In a small servo, each of two gear pins is steadied at its top by a bush in the plastic cover. Heights are measured up from the top face of the gear below.

- Pin: 2.00 mm, hardened and ground, fixed at its foot. It enters from below as the cover is lowered blind, and passes right through.
- Seat in the cover: 3.5 mm bore, mouth at 0.5 mm with a 0.3 mm lead-in, shoulder at 2.55 mm.
- Side load from the gears at stall: 105 N.
- Limit the gear's lift to about 0.15 mm, and keep it from rubbing on the plastic.
- The bush must stay in the cover when the servo is opened.
- Greased, indoors of the seals. 40,000 a year.

The lead-in leaves 1.75 mm of full bore. Pressed directly on the plastic, a 2 mm pin would put 105 / (2 x 1.75) = 30 MPa on it. A bush spreads that over 3.5 mm and, with 0.15 mm lost to its own chamfer, brings it to 105 / (3.5 x 1.6) = 19 MPa. Free-cutting brass C360 turns quickly from bar and is kind to a hardened pin.

The outside is 3.55 mm over a straight knurl, so it bites into the 3.5 mm seat. A length of 2.4 mm, pushed up to the shoulder, leaves 0.15 mm above the gear and stands 0.35 mm proud of the plastic. Only brass can then touch the gear.

The bore is 2.01 mm, a close slip on the pin. Its lower mouth has a 0.3 mm lead-in, because the pin has to find it unseen. Both outer edges are chamfered 0.15 mm to start the press.

The part in build123d (millimetres):

```python
"""Cover bush, upright as fitted; z = 0 is its lower face, 0.15 mm above the gear."""

from build123d import *

UP = (Align.CENTER, Align.CENTER, Align.MIN)
LEAD_IN = 0.3  # at the mouth of the bore
GEAR_LEAD_IN = 0.15
BUSH_D = 3.55
COVER_BUSH_L = 2.4
COVER_BUSH_BORE = 2.01


def mouth(diameter, z, way, places=((0, 0),), size=LEAD_IN):
    """The lead-ins of holes that open at z and run on upward (way 1) or downward (-1)."""
    with BuildPart() as cones:
        with Locations(*[(x, y, min(z, z + way * size)) for x, y in places]):
            Cone(*(diameter / 2 + size, diameter / 2)[::way], size, align=UP)
    return cones.part


length = COVER_BUSH_L
bore = COVER_BUSH_BORE
pin_from = -1

# The outside has a straight knurl, and is drawn smooth at its crests
with BuildPart() as part:
    Cylinder(BUSH_D / 2, length, align=UP)
    chamfer(part.edges().filter_by(GeomType.CIRCLE), GEAR_LEAD_IN)
    Cylinder(bore / 2, length, align=UP, mode=Mode.SUBTRACT)
    add(mouth(bore, length * (pin_from > 0), -pin_from, size=GEAR_LEAD_IN if pin_from > 0 else LEAD_IN), mode=Mode.SUBTRACT)

result = part.part
```
